A small air slide presses a free roller onto a strip, which lies on a driven roller. This piece hangs the pressing roller from the slide. Datum: the slide's lower face in its closed position, and the point midway between its two threads.

- Slide: its face is 12 mm wide across the strip's run, with two M3 threads 13 mm apart along the run, 6 mm deep.
- Roller: 18 mm across and 5 mm wide, on a 4 mm bore. Its centre must lie 6 mm below the face, and it runs beside the holder with a 0.8 mm washer between.
- Below: a gear's teeth come up to 12 mm below the face, directly under the holder. The strip lies 15 mm below.
- Load: 68 N upwards on the roller.
- The roller must be replaceable with the slide in place.
- Yearly need: 40.

Height is scarce here: the gear's teeth leave 12 mm under the slide. I make the holder a plain milled block of S235, 22 x 12 x 11 mm, which clears the teeth by 1 mm.

An M4 thread runs through its 12 mm width, 6 mm below the top face. The roller's axle is a screw in this thread, so a key from the side changes the roller.

Two M3 screws go up into the slide from below. Their heads sink 3.5 mm into counterbores, so they can't touch the gear. The screws are 13 mm apart, which leaves 1.6 mm between each counterbore and the axle's thread.

The roller sits 9.3 mm from the block's middle and pries about its edge, 6 mm out: 68 x 3.3 / 6 = 37 N, shared by two screws. All cuts are square, so the block needs only clampings from below and from the side.

The part in CadQuery (millimetres):

```python
"""Roller holder. Its underside lies on z = 0; the slide's lower face, the brief's datum, is at z = 11."""

import cadquery as cq

CLEARANCE = {3: 3.4, 4: 4.5, 5: 5.5, 6: 6.6, 8: 9, 10: 11, 16: 18}
COUNTERBORE = {3: 6.5, 4: 8, 5: 9.5, 6: 11, 8: 15, 16: 26}
HOLDER, HOLDER_SCREW_X, HOLDER_AXLE = (22, 12, 11), 6.5, 5

HOLDER_SCREWS = [(i * HOLDER_SCREW_X, 0) for i in (-1, 1)]

holder = (
    cq.Workplane("XY")
    .box(*HOLDER, centered=(True, True, False))
    .faces("<Z")
    .workplane(origin=(0, 0, 0))
    .pushPoints(HOLDER_SCREWS)
    .cboreHole(CLEARANCE[3], COUNTERBORE[3], 3.5)
    .faces("<Y")
    .workplane(origin=(0, 0, HOLDER_AXLE))
    .hole(4)
)

result = holder
```
